- 800 a year, for the two adjustable corners of an outdoor instrument stand.
- Each sets the height of its corner, and a ground bolt then holds it down.
- Heights from the ground, stand level: the leg has an M16 x 1.5 thread from 16 to 31. Below it is a recess 30 across, open down to the sole at 11.
- Underneath lies a loose disc with its top face at 4 and a central seat 12.2 across and 2 deep.
- An M8 bolt drops in from above on the same axis, through to a socket in the slab. Its 6 kN must not reach the leg.
- The slab is level under the foot within 0.5°, but the corner must go up 20 mm and down 5 mm, set from above with a hand tool before the bolt goes in.
- Weight on the foot: 320 N. Wet ground, frost.

If the bolt runs through the foot itself, its clamp force goes straight to the ground and the leg carries only weight. So this is a hollow screw, turned from 303 stainless bar, which stands wet ground and cuts well.

- An 8.5 mm bore clears the M8 bolt.
- The top has a 10 mm hexagon socket, 7 mm deep. Its rim is the weakest section: 154 mm² inside the top's chamfer less 88 mm² of hexagon leaves 66 mm², so 6 kN gives 91 MPa.
- That holds only with a washer under the bolt's head. A bare M8 hexagon head, with a face 11.6 mm across, would meet just 18 mm² of the rim, and 333 MPa would crush it. So a heavy stainless steel washer for M8, 21 mm across and 4 mm thick, goes under the head: it bridges the socket and covers the whole rim. The bolt needs 4 mm more length for it.
- The thread ends 52 mm above the disc, or 25 mm above the leg, which covers the 20 mm of lift.
- A collar 28 mm across and 5 mm high bears on the disc. It can rise 7 mm before it meets the recess's roof.
- A 12 mm spigot, 1.5 mm long, centres the disc without touching the floor of its seat.
- A relief between collar and thread lets the threading tool run out.

The model, in OpenSCAD:

```openscad
// Levelling foot. Z = 0 is the collar's underside, which lies on the disc, 4 mm above the ground.

$fn = 96;
eps = 0.01;

FOOT_M = 16;
FOOT_ROOT = 13.7;
RELIEF = 3.15;
FOOT_TOP = 56;
COLLAR_D = 28;
DISC_T = 4;
FOOT_KEY = [10, 7];  // a washer for M8, 21 across and 4 thick, bridges this socket under the ground bolt's head
FOOT_SPIGOT = 12;
SPIGOT_H = 1.5;
ANCHOR_BORE = 8.5;  // an M8 ground bolt goes through the hollow foot and clamps it to the ground: its preload doesn't bend the leg
LEVELLING_COLLAR = 5;
EDGE = 0.5;  // lead-in on each free edge

top = FOOT_TOP - DISC_T;

module hexagon(flats) {
    circle(r = flats / sqrt(3), $fn = 6);
}

// A hole down from z = 0 with a drill point: depth is that of its full diameter.
module drilled(d, depth) {
    rotate_extrude()
        polygon([
            [0, eps],
            [d / 2, eps],
            [d / 2, -depth],
            [0, -depth - d / 2 / tan(59)]
        ]);
}

module foot_body(collar, top) {
    rotate_extrude()
        polygon([
            [0, -SPIGOT_H],
            // spigot
            [FOOT_SPIGOT / 2 - EDGE, -SPIGOT_H],
            [FOOT_SPIGOT / 2, -SPIGOT_H + EDGE],
            [FOOT_SPIGOT / 2, 0],
            // collar
            [COLLAR_D / 2 - EDGE, 0],
            [COLLAR_D / 2, EDGE],
            [COLLAR_D / 2, collar - EDGE],
            [COLLAR_D / 2 - EDGE, collar],
            // thread relief
            [FOOT_ROOT / 2, collar],
            [FOOT_ROOT / 2, collar + RELIEF],
            // thread
            [FOOT_M / 2, collar + RELIEF],
            [FOOT_M / 2, top - 1],
            [FOOT_M / 2 - 1, top],
            [0, top]
        ]);
}

module foot() {
    difference() {
        foot_body(LEVELLING_COLLAR, top);

        translate([0, 0, top])
            drilled(FOOT_KEY[0], FOOT_KEY[1] + 3);

        // anchor hole
        translate([0, 0, -SPIGOT_H - eps])
            cylinder(d = ANCHOR_BORE, h = top + SPIGOT_H + 2 * eps);

        // key socket
        translate([0, 0, top - FOOT_KEY[1]])
            linear_extrude(FOOT_KEY[1] + eps)
                hexagon(FOOT_KEY[0] + 0.1);
    }
}

foot();
```
